- Four identical supports hold a sheet cover above the moving parts of a wafer transfer slide. 480 are needed a year.
- Datum: the base's deck. Each support stands on a blind M4 hole with 7.5 mm of full thread.
- The cover's underside lies 45 mm above the deck. It is 1 mm sheet with a 3.4 mm hole on the support's axis, and an M3 x 6 screw enters from above.
- The cover's side wall is 4 mm from that axis at the nearest.
- Load: a hand resting on the cover, 20 N straight down.
- The cover comes off for repairs, and its screw must not bring the support out with it.
- Clean room, wiped with alcohol; no flaking coating.

A 6 mm round post fits the 4 mm between axis and wall with 1 mm to spare. I turn it from stainless 303 bar and passivate it, so there is no coating to flake.

The body is 45 mm long from shoulder to top, which sets the cover's height directly. Below the shoulder is an M4 stud 6 mm long, short enough for the 7.5 mm thread. A 1.3 mm wide relief behind its thread lets the shoulder seat flat on the deck.

The top has an M3 thread 7 mm deep. The screw uses 5 mm of it after passing the sheet. Two flats, 5 mm across and 4 mm long, take a spanner for tightening the post firmly into the base. They sit at the top, where they are easy to reach with the cover off, and still leave 1 mm of wall round the M3 thread.

The model, in CadQuery:

```python
"""Cover post."""

import cadquery as cq

PITCH = {2: 0.4, 2.5: 0.45, 3: 0.5, 4: 0.7, 5: 0.8, 16: 1.5}
M3_DEPTH = 7
RELIEF = {4: (3.1, 1.3), 14: (12.5, 2)}  # diameter and width of the groove behind an outside thread
EDGE = 0.3
COVER_TOP = 46
COVER_T = 1
POST_D, POST_STUD, POST_FLATS, POST_FLATS_L = 6, 6, 5, 4
POST_H = COVER_TOP - COVER_T
SIDES = (-1, 1)


def tapped(d, depth):
    """A blind thread, drilled three pitches deeper."""
    drill = d - PITCH[d]
    drill_depth = depth + 3 * PITCH[d]
    return turned([
        (0, 0),
        (d / 2, 0),
        (d / 2, -depth),
        (drill / 2, -depth),
        (drill / 2, -drill_depth),
        (0, -drill_depth - 0.3 * drill),
    ])


def stud(d, length):
    """Profile of an outside thread under a shoulder at z = 0, from its chamfered tip to its relief."""
    root, width = RELIEF[d][0] / 2, RELIEF[d][1]
    return [(root, -length), (d / 2, d / 2 - root - length), (d / 2, -width), (root, -width), (root, 0)]


def turned(profile):
    """Revolves a profile of (radius, z) about z."""
    return cq.Workplane("XZ").polyline(profile).close().revolve(360, (0, 0), (0, 1))


POST_OUTSIDE = [*stud(4, POST_STUD), (POST_D / 2, 0), (POST_D / 2, POST_H - EDGE), (POST_D / 2 - EDGE, POST_H)]

post = turned([(0, -POST_STUD), *POST_OUTSIDE, (0, POST_H)])
post = post.cut(tapped(3, M3_DEPTH).translate((0, 0, POST_H)))

# spanner flats
flats = (
    cq.Workplane("XY", origin=(0, 0, POST_H))
    .pushPoints([(s * (POST_FLATS / 2 + POST_D) / 2, 0) for s in SIDES])
    .rect(POST_D - POST_FLATS / 2, POST_D)
    .extrude(-POST_FLATS_L)
)
post = post.cut(flats)

result = post
```
